This is the outer body of a servo motor, 10,000 a year. It holds a laminated steel stator and joins two end shields whose faces lie 124.5 mm apart. Measured from the front face, the stator starts at 27 mm and is 76 mm long and 80.045 to 80.14 mm across, with a 3.1 mm notch along one side, 2 mm deep. It must stay concentric with the shields' spigots, 78.46 mm in front and 81.46 mm at the rear, each 5 mm long, because the rotor runs with a 0.47 mm gap. Each shield is held by four M4 screws on a 94.4 mm circle, at 60, 150, 240 and 330 degrees in front and 30, 150, 240 and 300 at the rear, counted from the stator's notch, anticlockwise as seen from the rear. Four M6 mounting bolts with 10 mm heads pass outside the body on a 100 mm circle, at 45 degrees to its sides. The body must fit the front shield's 89.4 mm square, carry 11.1 N m of peak torque, and pass on about 135 W, partly to still air and partly through the front shield to the machine, running up to 90 K above room temperature.

Heat and a constant outline point to an aluminium extrusion, sawn to length. A casting of this length would need draft in the bore.

The section is 88.6 mm across flats. Its corners are relieved to an 86 mm circle, so metal stays 7 mm from each bolt's centre and the heads clear by 2 mm. The ribs beside them take the M4 threads, 11 mm deep. Two V grooves run along each of two sides.

The bore steps down from 81.5 through 80 to 78.5 mm, so the stator drops in from the rear onto a shoulder. All three diameters are turned in one chucking, which keeps them concentric.

The 80 H7 seat gives 0.015 to 0.14 mm of shrink. At 90 K the aluminium outgrows the steel by 0.08 mm, so the grip can vanish. A reamed 2.98 mm hole, 99 mm from the front, takes a dowel into the stator's notch. It carries 11.1 / 0.04 = 278 N.

The part in CadQuery (millimetres):

```python
"""Stator housing."""

from math import cos, hypot, radians, sin, tan
import cadquery as cq

LEAD = 0.5
FLANGE_T = 10
HOUSING_AF, HOUSING_L, HOUSING_D, RIB_SPAN = 88.6, 124.5, 86, 56
GROOVE_FROM, GROOVE_AT, GROOVE_TO, GROOVE_DEPTH = 9.7, 15.1, 19, 3.8
TIE_CIRCLE = 94.4
TIE_THREAD = 4
FRONT_TIES, REAR_TIES = (60, 150, 240, 330), (30, 150, 240, 300)
TIE_TAPPED, TIE_DRILLED = 11, 14
FRONT_BORE, STATOR_D, REAR_BORE = 78.5, 80, 81.5
STACK_Z = 37
STACK_L = 76
DOWEL_L = 6
DOWEL_Z = 109
DOWEL_HOLE = 2.98


def polar(radius, angle):
    return radius * cos(radians(angle)), radius * sin(radians(angle))


def section(corners):
    """A round piece, from half its section through (radius, z)."""
    return cq.Workplane("XZ").polyline(corners).close().revolve(360, (0, 0), (0, 1))


def tapped_hole(thread, pitch, tapped, drilled):
    """A blind tapped hole from z = 0 down, with the drill's point."""
    core = (thread - pitch) / 2
    return section([(0, 0), (thread / 2, 0), (thread / 2, -tapped), (core, -tapped), (core, -drilled), (0, -drilled - core * tan(radians(20)))])


FRONT_TIE_AT = [polar(TIE_CIRCLE / 2, angle) for angle in FRONT_TIES]
REAR_TIE_AT = [polar(TIE_CIRCLE / 2, angle) for angle in REAR_TIES]


def housing_plan():
    """The extruded section: a tube with flat faces, relieved corners and two V grooves in each of two sides."""
    side = HOUSING_AF / 2
    ribs_x = cq.Workplane("XY").rect(HOUSING_AF, RIB_SPAN).extrude(HOUSING_L).edges("|Z").fillet(1.5)
    ribs_y = cq.Workplane("XY").rect(RIB_SPAN, HOUSING_AF).extrude(HOUSING_L).edges("|Z").fillet(1.5)
    grooves = (
        cq.Workplane("XY")
        .polyline([(side, GROOVE_FROM), (side - GROOVE_DEPTH, GROOVE_AT), (side, GROOVE_TO)])
        .close()
        .extrude(HOUSING_L)
        .edges("|Z")
        .edges("<X")
        .fillet(1)
        .mirror("XZ", union=True)
        .mirror("YZ", union=True)
    )
    return (
        cq.Workplane("XY")
        .circle(HOUSING_D / 2)
        .extrude(HOUSING_L)
        .union(ribs_x)
        .union(ribs_y)
        .edges("|Z")
        .filter(lambda e: abs(hypot(e.Center().x, e.Center().y) - HOUSING_D / 2) < 0.01)
        .fillet(3)
        .cut(grooves)
    )


STACK_SHOULDER = STACK_Z - FLANGE_T
HOUSING_BORE_PROFILE = [(REAR_BORE / 2 + LEAD, HOUSING_L), (REAR_BORE / 2, HOUSING_L - 2 * LEAD), (REAR_BORE / 2, STACK_SHOULDER + STACK_L + 2),
                        (STATOR_D / 2, STACK_SHOULDER + STACK_L + 1), (STATOR_D / 2, STACK_SHOULDER), (FRONT_BORE / 2, STACK_SHOULDER),
                        (FRONT_BORE / 2, 2 * LEAD), (FRONT_BORE / 2 + LEAD, 0)]

# two registers and the stator's seat with its shoulder
housing = housing_plan().cut(section([(0, HOUSING_L), *HOUSING_BORE_PROFILE, (0, 0)]))

rear_tie = tapped_hole(TIE_THREAD, 0.7, TIE_TAPPED, TIE_DRILLED)
front_tie = rear_tie.rotate((0, 0, 0), (1, 0, 0), 180)
for x, y in FRONT_TIE_AT:
    housing = housing.cut(front_tie.translate((x, y, 0)))
for x, y in REAR_TIE_AT:
    housing = housing.cut(rear_tie.translate((x, y, HOUSING_L)))

# for the stator's dowel
housing = housing.cut(
    cq.Workplane("YZ", origin=(HOUSING_AF / 2, 0, DOWEL_Z - FLANGE_T)).circle(DOWEL_HOLE / 2).extrude(-DOWEL_L)
)

result = housing
```
